Mounting plate for the controls of a battery vehicle, 300 a year. It stands upright in a cabinet and is worked on from one side only, through a door; 33 mm behind its mounting face is a fixed wall.

Datums: the deck, and the outside of the cabinet's front wall, from which lengths run back.
- Deck: three M6 threads at 60, 220 and 390 mm, 20 mm in front of the mounting face.
- Room: 440 mm long, and 375 mm high at its lowest. On the deck, the cabinet's flanges leave only 30 to 415 mm free.
- Six devices with two M4 screws each: one 142 mm between screws, two of 96, and one each of 62, 68 and 72. The tallest is 84 mm.
- A 280 mm DIN rail with units up to 99 mm high, on two M4 screws 256 mm apart.
- A circuit board 140 × 90 mm on four M3 standoffs, 130 × 80 mm apart.
- Cables come through from behind: a thick bundle at 260 mm along and 192 mm up, a thin one at 200 and 128 mm.
- Through an opening in the wall behind, the end of a turning shaft, 20 mm thick, comes to 6.2 mm behind the mounting face, at 319 mm along and 62 mm up. The ring of its bearing, 29 mm across, turns 7.7 mm behind that face.

Together the devices weigh about 3 kg. The vehicle shakes.

From the door nobody can hold a nut behind the plate, so every device screws into the plate itself. That sets the thickness: 4.8 mm of S235 gives M4 almost seven turns. Thinner sheet would need fourteen press-in nuts.

The plate is 375 mm long and 332 mm high. That holds the DIN rail on top, most of the devices and the board below, and leaves room for cables at both ends. One fold makes a foot 36 mm wide, turned toward the door so that its three screws can be reached. The stiff plate carries 3 kg on that foot without a brace.

The three foot holes are 17 mm from the mounting face. At 20 mm the plate would clear the turning shaft behind it by only 1.5 mm. A fold 1° out takes 1.3 mm at the shaft's upper edge and the play in the screw holes 0.3 mm, so the shaft could rub even before the welded chassis adds its scatter. With the holes at 17 mm, on the same deck threads, the plate stands 3 mm nearer to the door than the brief puts it and clears the shaft by 4.5 mm. That leaves 2.9 mm for the chassis.

The two cable openings are 36 and 24 mm and take snap-in bushes, because a cut edge would wear the leads as the vehicle shakes. Four 4.2 mm holes take clinched standoffs for the board. Laser, brake and tapping make the whole piece.

The model, in FreeCAD:

```python
"""Panel. The deck is at z = 308 and the outside of the cabinet's front wall at y = -330, with y running back; the mounting face is at x = 178 and looks toward +x, to the door."""

import math

import FreeCAD as App
import Part
from FreeCAD import Vector

UP = Vector(0, 0, 1)
LEFT = Vector(1, 0, 0)
SIDES = (1, -1)
T5 = 4.76
BEND_R = 5
CLEAR = {3: 3.4, 4: 4.5, 5: 5.5, 6: 6.6, 8: 9, 10: 11, 12: 13.5, 16: 17}
STANDOFF_D = 4.2
DECK_Z = 308
PORT_D = 36
FOOT_PORT = (-70, 500)
SMALL_PORT_D = 24
PANEL_X, PANEL_Y, PANEL_TOP, PANEL_SCREW_Y = 178, (-295, 80), 640, (-270, -110, 60)
PANEL_PORT = (-130, 436)
DIN_AT, DIN_L = (-150, 590), 280
BOARD_AT = (-218, 383)
BOARD_HOLES = [(x, y) for x in (-65, 65) for y in (-40, 40)]
UNITS = {  # on the panel: centre (y, z) and width, height, depth
    "traction": ((-212, 487), (130, 84, 48)), "lift": ((20, 487), (84, 76, 36)), "stretch": ((-72, 383), (84, 76, 36)),
    "contactor": ((36, 590), (50, 64, 70)), "fuse": ((32, 383), (60, 34, 34)), "guard": ((32, 424), (56, 34, 30))}


def drill(d, way, depth, *points):
    """Cylinders from the points along way, 1 mm longer than the depth at both ends."""
    return [Part.makeCylinder(d / 2, depth + 2, Vector(*p) - way, way) for p in points]


def holes(d, *points):
    """Cylinders through the plate at points (y, z)."""
    return drill(d, LEFT, T5, *[(back, y, z) for y, z in points])


def folded(x, z, width, height, t, r):
    """Section of a bent sheet in the XZ plane, with its outer corner at (x, z) and its inner bend radius r."""
    y, reach = PANEL_Y[0], r + t

    def at(dx, dz):
        return Vector(x + dx, y, z + dz)

    def bend(radius):
        d = reach - radius * math.sqrt(0.5)
        return at(d, d)

    outer = Part.Arc(at(0, reach), bend(reach), at(reach, 0))
    inner = Part.Arc(at(reach, t), bend(r), at(t, reach))
    return Part.Face(Part.Wire([
        Part.LineSegment(at(0, height), at(0, reach)).toShape(),
        outer.toShape(),
        Part.LineSegment(at(reach, 0), at(width, 0)).toShape(),
        Part.LineSegment(at(width, 0), at(width, t)).toShape(),
        Part.LineSegment(at(width, t), at(reach, t)).toShape(),
        inner.toShape(),
        Part.LineSegment(at(t, reach), at(t, height)).toShape(),
        Part.LineSegment(at(t, height), at(0, height)).toShape(),
    ]))


PANEL_SCREWS = [(PANEL_X + 17, y) for y in PANEL_SCREW_Y]  # on the deck's threads; the plate then clears the turning shaft by 4.5


def unit_screws(name):
    (y, z), (w, _, _) = UNITS[name]
    return [(y + s * (w / 2 + 6), z) for s in SIDES]


DIN_SCREWS = [(DIN_AT[0] + s * (DIN_L / 2 - 12), DIN_AT[1]) for s in SIDES]
UNIT_SCREWS = [at for name in UNITS for at in unit_screws(name)]
BOARD_POSTS = [(BOARD_AT[0] + y, BOARD_AT[1] + z) for y, z in BOARD_HOLES]

back = PANEL_X - T5
section = folded(back, DECK_Z, 36, PANEL_TOP - DECK_Z, T5, BEND_R)
p = section.extrude(Vector(0, PANEL_Y[1] - PANEL_Y[0], 0))

# the plate's two top corners
corners = [e for e in p.Edges if e.CenterOfMass.z > PANEL_TOP - 0.01 and e.Length < T5 + 0.01]
p = p.makeFillet(8, corners)

p = p.cut([
    *holes(PORT_D, FOOT_PORT),
    *holes(SMALL_PORT_D, PANEL_PORT),
    *holes(4, *UNIT_SCREWS, *DIN_SCREWS),
    *holes(STANDOFF_D, *BOARD_POSTS),
    *drill(CLEAR[6], UP, T5, *[(x, y, DECK_Z) for x, y in PANEL_SCREWS]),
])

result = p
Part.show(result)
```
